Inside a robot's aluminium forearm a hollow gear shaft turns at up to 2,300 rpm on two ball bearings, and this piece holds their outer rings, under up to 3.2 kN. Count from the forearm's end face, inward: the forearm has a 100 mm bore for some 32 mm and then widens to over 130 mm, and its face, 160 mm across, has four M6 threads on a 112 mm circle at 45°. One bearing, 90 mm outside, lies from −6 to 7 mm; the other, 85 mm outside, from 54 to 67 mm; the shaft between them is 65 mm thick. The gears' grease reaches the outer end, and the rest is dry: both bearings are sealed, and joints that hold grease are laid in sealant; 400 a year.

The second bearing lies well past the forearm's bore, so something has to reach in to it. I turn a flanged sleeve from C45 hollow bar. Steel also keeps its fit round the rings better than the aluminium would as the gears warm up.

The body is 100 mm less 0.03, so it slides into the bore, and is 73 mm long with its flange. Each end has a seat 13 mm deep, as wide as its bearing. The land between is 47 mm long and 79 mm in bore. It clears the 65 mm shaft by 7 mm and gives both rings a shoulder, so the two bearings, 60 mm apart at their middles, hold the shaft both ways.

The wall is 5 mm round the larger bearing, where the forearm backs most of it, and 7.5 mm round the free one. The flange is 126 mm across and 6 mm thick, with four holes for M6.

The model, in CadQuery:

```python
"""Wheel cartridge. z = 0 is the flange's outer face, 6 mm outside the forearm's end face, and z runs inward."""

import math
import cadquery as cq

CLEAR = {3: 3.4, 4: 4.5, 5: 5.5, 6: 6.6, 8: 9, 10: 11, 12: 13.5, 16: 17.5, 20: 22}
PUSH = 0.01


def push_seat(d):
    """Radius of an H6 seat for an outer ring whose inner ring is the pressed one."""
    return (d + PUSH) / 2


PACK_D = 100
PACK_FLANGE = 6
PACK_CARTRIDGE = [
    (push_seat(90), 0, 0.5),
    (63, 0, 0.5),
    (63, PACK_FLANGE, 0.5),
    (PACK_D / 2 - 0.015, PACK_FLANGE),
    (PACK_D / 2 - 0.015, 73, 1),
    (push_seat(85), 73, 0.5),
    (push_seat(85), 60),
    (39.5, 60),
    (39.5, 13),
    (push_seat(90), 13),
]


def chamfered(corners):
    """The corners of a turned profile, with their chamfers drawn out."""
    out = []
    for before, (r, z, *size), after in zip(corners[-1:] + corners, corners, corners[1:] + corners):
        if size:
            for p in (before, after):
                t = size[0] / math.dist(p[:2], (r, z))
                out.append((r + t * (p[0] - r), z + t * (p[1] - z)))
        else:
            out.append((r, z))
    return out


cartridge = (
    cq.Workplane("XZ")
    .polyline(chamfered(PACK_CARTRIDGE))
    .close()
    .revolve(360, (0, 0, 0), (0, 1, 0))
)

screws = (
    cq.Workplane("XY")
    .polarArray(56, 45, 360, 4)
    .circle(CLEAR[6] / 2)
    .extrude(PACK_FLANGE + 1)
)

result = cartridge.cut(screws)
```
